- 1,600 a year, four per drone, one at each corner of the frame.
- Carries a rotor arm's hinge on the frame's corner block.
- Datum: the tube's inner end, on the arm's axis.
- Corner block: 50.1 mm bore in two ribs, from 0 to 4 mm and from 32 to 38 mm, with an upright M5 through bolt in the open cell between them, at 18 mm.
- Hinge collar: 50.1 mm bore from 38 to 76 mm, with four radial M4 screws at 49 mm. They sit at the quarters, turned 20° from upright: one way at two corners, the other way at the other two.
- Motor leads and their rubber seal pass inside; keep at least 40 mm of bore.
- Worst load: 430 N of lift, 730 mm from the datum.
- Splash, dust and fertiliser.

Two equal round seats and a free bore call for plain tube: 50 mm outside, 42 mm inside, sawn to 76 mm so that it fills both seats. The material is 6061-T6, anodised. Stock tube can stray from 50 mm by more than the 0.1 mm of play in the seats, so I start from thicker tube and turn the outside to 50 mm, +0/-0.05, measured after anodising.

The collar screws need threads in the wall. Four millimetres gives M4 nearly six turns, so no nuts have to be reached inside.

The screws turn opposite ways at different corners. I drill both sets, eight holes in all, and one part then fits everywhere. The ring of holes is the weakest section. The moment there is 430 x 0.681 = 293 N m, and with all eight holes taken out the section modulus is about 4,800 mm³, so the stress is 61 MPa. That leaves ample room below the alloy's yield.

The M5 bolt has 5.1 mm holes, close enough to keep the hinge from turning on its axis. All holes are drilled in one jig, so the two sets stay in line.

CAD program (CadQuery, mm):

```python
"""Root tube, standing on its inner end: Z runs out along the arm, and Y is upright on the drone.
FACE_S, ROOT_S and ROOT_BOLT_S are distances from the drone's middle; the tube starts at ROOT_S."""

import cadquery as cq

FACE_S = 323  # the corner block's outer face, along the arm
ROOT_S = 285
ROOT_BOLT_S = 303
ARM_D = 50
ROOT_WALL = 4
HINGE_TILT = 20
COLLAR_SCREW_Z = 11
ROOT_IN = 38
BOTH = (1, -1)

ROOT_L = FACE_S + ROOT_IN - ROOT_S

tube = cq.Workplane("XY").circle(ARM_D / 2).circle(ARM_D / 2 - ROOT_WALL).extrude(ROOT_L)

# M4 collar screws, in opposite pairs through both walls
screw = (
    cq.Workplane("YZ", origin=(0, 0, FACE_S + COLLAR_SCREW_Z - ROOT_S))
    .circle(4 / 2)
    .extrude(ARM_D, both=True)
)
for quarter in (0, 90):
    for s in BOTH:
        tube = tube.cut(screw.rotate((0, 0, 0), (0, 0, 1), quarter + s * HINGE_TILT))

# root bolt, upright through both walls
bolt = (
    cq.Workplane("XZ", origin=(0, 0, ROOT_BOLT_S - ROOT_S))
    .circle(5.1 / 2)
    .extrude(ARM_D, both=True)
)
tube = tube.cut(bolt)

result = tube
```
